Joins a robot's upper arm to its elbow; 600 a year. The datum is the lower end of the arm's sleeve, on its axis. The sleeve is 62 mm outside and 56.6 mm inside, with four countersunk M3x6 screws pointing inward 5 mm above its end, at 30°, 150°, 210° and 330°. A drive inside the sleeve has a boss 40 mm across that ends 10 mm above the datum and carries a cable clip, and a cable runs on down to the elbow. The elbow part has a shoulder 47 mm across, 37 mm below the datum. Above it rises a spigot of 41.96 mm, 11 mm long, with four M3 threads at 45°, 135°, 225° and 315°, 31.5 mm below the datum. Twisting and bending both reach 36 N m, and the arm breaks the robot's falls.

Both neighbours are round and share an axis, so this is a lathe part: a hollow cone in 7075-T6, turned in two chuckings, then cross-drilled in a jig. The bore only narrows downward, so the first chucking cuts the upper spigot, the collar's upper face and the whole bore, and the registers run true.

The upper spigot is 56.5 mm across and enters the sleeve by 10 mm. It ends level with the drive's boss; its 47 mm bore leaves room for the clip and the cable, and its 4.75 mm wall holds the threads for the sleeve's screws. A 65 mm collar covers the sleeve's end.

Below, a 42 mm bore 12 mm deep slips over the elbow's spigot. The wall there is 4.5 mm, set by the countersunk heads rather than by stress: 36 N m bends a 51 / 42 mm tube to only 5 MPa.

If the screws alone carried the twist, each lower one would take 36 / (4 x 0.021) = 430 N where it enters the elbow's spigot. The two circles of screws are reached from outside, so the elbow comes off without opening the upper arm.

The part in CadQuery (millimetres):

```python
"""Arm cone. The origin is on the shoulder roll axis, z up along the arm; the datum, the sleeve's lower end, is at z = -132."""

import math
import cadquery as cq

UPPER_ARM = 208  # shoulder roll to elbow
LEAD_IN = 0.4
SLEEVE_PLAY = 0.1
BARREL_GAP = 0.6  # round a module's barrel, on the diameter
CLEARANCE = {3: 3.4}
HEADS = {"ISO10642": {3: (6.72, 1.86, 2)}}  # diameter, height, key
MODULE_D = 56
SLEEVE_D = 62
SLEEVE_END = -132
ELBOW_NECK, ELBOW_SPIGOT = (47, 39), (42, 50)  # diameter, top


def polar(r, angle, z=0):
    return cq.Vector(r * math.cos(math.radians(angle)), r * math.sin(math.radians(angle)), z)


def radial(r, angles, z):
    return [cq.Plane(origin=polar(r, a, z), xDir=(0, 0, 1), normal=polar(1, a)) for a in angles]


spigot, top, end = MODULE_D + BARREL_GAP - SLEEVE_PLAY, SLEEVE_END + 10, ELBOW_NECK[1] - UPPER_ARM
bore_r, spigot_r, rim_r, neck_r, socket_r = 47 / 2, spigot / 2, 65 / 2, 51 / 2, ELBOW_SPIGOT[0] / 2

part = (
    cq.Workplane("XZ")
    .polyline([
        (bore_r, top - 1.5),
        (bore_r + 1.5, top),
        (spigot_r - LEAD_IN, top),
        (spigot_r, top - LEAD_IN),
        (spigot_r, SLEEVE_END),
        (rim_r - LEAD_IN, SLEEVE_END),
        (rim_r, SLEEVE_END - LEAD_IN),
        (rim_r, SLEEVE_END - 3),
        (61 / 2, SLEEVE_END - 14),
        (neck_r, end + 9.5),
        (neck_r, end + LEAD_IN),
        (neck_r - LEAD_IN, end),
        (socket_r + LEAD_IN, end),
        (socket_r, end + LEAD_IN),
        (socket_r, end + 12),
        (bore_r, SLEEVE_END - 14),
    ])
    .close()
    .revolve(360, (0, 0), (0, 1))
)

# Tapped holes for the sleeve's screws, through the spigot's wall
for plane in radial(SLEEVE_D / 2 - 2.2, (30, 150, 210, 330), SLEEVE_END + 5):
    part = part.cut(cq.Workplane(plane).circle(3 / 2).extrude(-6.5))

# Clearance holes, countersunk for the heads
sunk = 0.3
for plane in radial(25.2 + sunk, (45, 135, 225, 315), 44.5 - UPPER_ARM):
    part = (
        part.copyWorkplane(cq.Workplane(plane))
        .pushPoints([(0, 0)])
        .cskHole(CLEARANCE[3], HEADS["ISO10642"][3][0] + 2 * sunk, 90, depth=4.2 + 0.5 + sunk)
    )

result = part
```
